- Work surface of a raised stand where two robots weld small joints.
- It rests on two rails and is welded to them. They are 80 mm wide and 780 mm long, and their centres are 400 mm apart. Its top is 1,230 mm above the floor, and the rails' tops are at 1,210 mm.
- Work: up to 300 kg, at worst on a narrow foot midway between the rails. Test joints are 500 by 150 mm.
- The surface is also the current return for two arcs of 500 A. A terminal stud with a 20 mm foot is welded to its long rear edge, 300 mm from the middle.
- Hot spatter, and clamps moved daily.
- Six a year.

Work laid on this surface must make electrical contact anywhere, so the plate stays bare, with no paint and no holes. It is S235, laser cut to 860 by 560 mm with 10 mm corner radii. That leaves a 40 mm lip past the rails on all sides for clamps.

The thickness of 20 mm fills the gap between rails and working height, and gives the stud's 20 mm foot a full edge to sit on. For strength, 3 kN midway across the 320 mm gap gives 240 N m. If only a 100 mm strip carried it, the stress would be 240,000 × 6 / (100 × 20²) = 36 MPa.

Two arcs send 1,000 A to the stud. Through its 20 mm foot, 314 mm², that is 3.2 A/mm², and the current spreads out from there into the plate. Oil keeps off rust.

The model, in FreeCAD:

```python
"""Stand top. z = 0 is its underside, on the rails, 1,210 above the floor."""

import FreeCAD as App
import Part
from FreeCAD import Vector

PAD = 20
STAND = (860, 560)

w, h = STAND
top = Part.makeBox(w, h, PAD, Vector(-w / 2, -h / 2, 0))
corners = [e for e in top.Edges if abs(e.CenterOfMass.z - PAD / 2) < 1e-6]
result = top.makeFillet(10, corners)
Part.show(result)
```
